Locking clamp pliers need a fixed arm that reaches round an edge and presses on the work from one side. Origin on the pivot of the opposite jaw; x rearward, y toward the fixed handle's back.

- Contact point at (-105.5, 0), facing -y, with 2.2 kN and no lasting set. It must fit a flat 15 mm square, and still bear when leaning 29°.
- Keep free a space 35 mm high above the contact level, from 20 to 55 mm behind the contact point.
- The arm is fixed for good between two handle cheeks 8.5 mm apart, entering through a slot in the back at y = 17 that ends at x = 4.6. A 6 mm rivet passes at (-15.5, 7.5).
- It must keep those cheeks from closing on the other jaw, which is 8 mm thick and has a boss of 8 mm radius round the origin.
- 100,000 a year; damp and spatter.

A deep C with a thick tip and a thinner arm is a forging: 42CrMo4, drop forged with 6° draft, hardened to 46 HRC and nickel plated. Hardening and plating come after the jaw is brazed into the handle, since copper brazing at about 1,100 °C would undo both.

The tang is 8.45 mm thick. That leaves 0.025 mm a side for copper brazing, and keeps the cheeks clear of the 8 mm jaw when the rivet is set. Its lower edge curves round the other jaw's boss.

The spine is about 21 mm deep. The weakest place is below the rear corner, where 2,200 N × 82 mm over 480 mm³ gives some 380 MPa, well within this steel. An oval recess 0.6 mm deep marks each side.

The tip thickens to 11.5 mm. It is forged 1.2 mm long and milled square, because draft would leave a ridge at the parting. A 2 mm land between R5 rounds lets it bear square or leaning.

CAD program (FreeCAD, mm):

```python
"""Fixed jaw."""

import math

import FreeCAD as App
import Part
from FreeCAD import Vector

JAW_T = 8
TIP_T = 11.5
SIDE_PLAY, BRAZE_GAP = 0.25, 0.025  # on each side
FIXED_T = JAW_T + 2 * (SIDE_PLAY - BRAZE_GAP)  # the tang keeps the riveted cheeks off the moving jaw
TIP_X, TIP_LAND, TIP_RAMP, LEG_X = -105.5, 7, 15, -90
TIP_W, TIP_R, TIP_STOCK = 12, 5, 1.2  # each tip is cut square across: a land between two rounds
DRAFT, EDGE_R, RECESS = 6, 1.5, 0.6
FIXED_JAW = [(-101.5, -TIP_STOCK, 3), (-95, 43.5, 8), (-66, 48, 230), (-36.5, 48, 9), (-26, 16, 20),
             (-23, -2, 3), (-12, -1, 3), (-7, 9, 6), (4.5, 8.5, 2.5),  # tang
             (4.5, 16.5, 2.5), (-3, 21, 8), (-26.5, 67.5, 11), (-68, 69, 280), (-111.5, 60.5, 14), (-109.5, -TIP_STOCK, 3)]
OVAL_AT, OVAL, OVAL_ANGLE = (-21.5, 34.5), (15, 6), 106
TANG_AT = (-15.5, 7.5)
TANG_D = 6
SEAT_PLAY = 0.1


def outline(corners, inset=0, z=0):
    """A counterclockwise outline with a radius at each corner, moved inward by the inset."""
    up = Vector(0, 0, 1)
    points = [Vector(x, y, z) for x, y, _ in corners]
    arcs = []
    for i, (_, _, radius) in enumerate(corners):
        before = (points[i] - points[i - 1]).normalize()
        after = (points[(i + 1) % len(points)] - points[i]).normalize()
        n1, n2 = up.cross(before), up.cross(after)  # both point into the outline
        turn = radius if before.cross(after).z > 0 else -radius
        center = points[i] + (n1 + n2) * (turn / (1 + before.dot(after)))
        arcs.append([center - n * (turn - inset) for n in (n1, (n1 + n2).normalize(), n2)])
    edges = []
    for i, arc in enumerate(arcs):
        edges.append(Part.LineSegment(arcs[i - 1][2], arc[0]).toShape())
        edges.append(Part.Arc(*arc).toShape())
    return Part.Wire(edges)


def drafted(corners, height, angle=DRAFT):
    """An outline raised with forging draft."""
    inset = height * math.tan(math.radians(angle))
    return Part.makeLoft([outline(corners), outline(corners, inset, height)], True, True)


def half_arm(corners, side, thickness):
    """A C arm from the parting up. It lies to that side in y, and thickens toward its tip."""
    face, top = thickness / 2, TIP_T / 2
    profile = [(side * TIP_LAND, top), (side * TIP_RAMP, face), (side * 80, face), (side * 80, top)]
    points = [Vector(LEG_X, y, z) for y, z in profile]
    above_tip = Part.Face(Part.makePolygon(points + points[:1])).extrude(Vector(-30, 0, 0))
    above_leg = Part.makeBox(120, 160, top, Vector(LEG_X, -80, face))
    arm = drafted(corners, top).cut(above_tip).cut(above_leg).removeSplitter()
    flanks = [f for f in arm.Faces if f.BoundBox.ZMin < 1 < f.BoundBox.ZMax]
    edges = [e for f in flanks for e in f.Edges if e.BoundBox.ZMin > 1]
    return arm.makeFillet(EDGE_R, edges)


def slot(length, diameter, z):
    """A slot outline along x, centred on the z axis."""
    r = diameter / 2
    c = length / 2 - r
    return Part.Wire([
        Part.LineSegment(Vector(-c, -r, z), Vector(c, -r, z)).toShape(),
        Part.Arc(Vector(c, -r, z), Vector(c + r, 0, z), Vector(c, r, z)).toShape(),
        Part.LineSegment(Vector(c, r, z), Vector(-c, r, z)).toShape(),
        Part.Arc(Vector(-c, r, z), Vector(-c - r, 0, z), Vector(-c, -r, z)).toShape(),
    ])


def fixed_forging():
    depth = 2
    growth = 2 * depth * math.tan(math.radians(20))
    oval = Part.makeLoft([slot(*OVAL, 0), slot(OVAL[0] + growth, OVAL[1] + growth, depth)], True, True)
    oval.Placement = App.Placement(
        Vector(*OVAL_AT, FIXED_T / 2 - RECESS), App.Rotation(Vector(0, 0, 1), OVAL_ANGLE)
    )
    half = half_arm(FIXED_JAW, 1, FIXED_T).cut(oval)
    return half.fuse(half.mirror(Vector(0, 0, 0), Vector(0, 0, 1))).removeSplitter()


def tip_waste(side):
    """What is cut off a forged tip whose arm lies to that side in y."""
    tip = Part.makeBox(
        TIP_W, 2 * TIP_W, 4 * TIP_T, Vector(TIP_X - TIP_W / 2, side * TIP_W - TIP_W, -2 * TIP_T)
    )
    tip = tip.makeFillet(TIP_R, [e for e in tip.Edges if e.BoundBox.ZLength > 1])
    waste = Part.makeBox(2 * TIP_W, 2 * TIP_R, 2 * TIP_T, Vector(TIP_X - TIP_W, -TIP_R, -TIP_T))
    return waste.cut(tip)


tang_hole = Part.makeCylinder((TANG_D + SEAT_PLAY) / 2, 2 * TIP_T, Vector(*TANG_AT, -TIP_T))

result = fixed_forging().cut(tip_waste(1)).cut(tang_hole).removeSplitter()
Part.show(result)
```
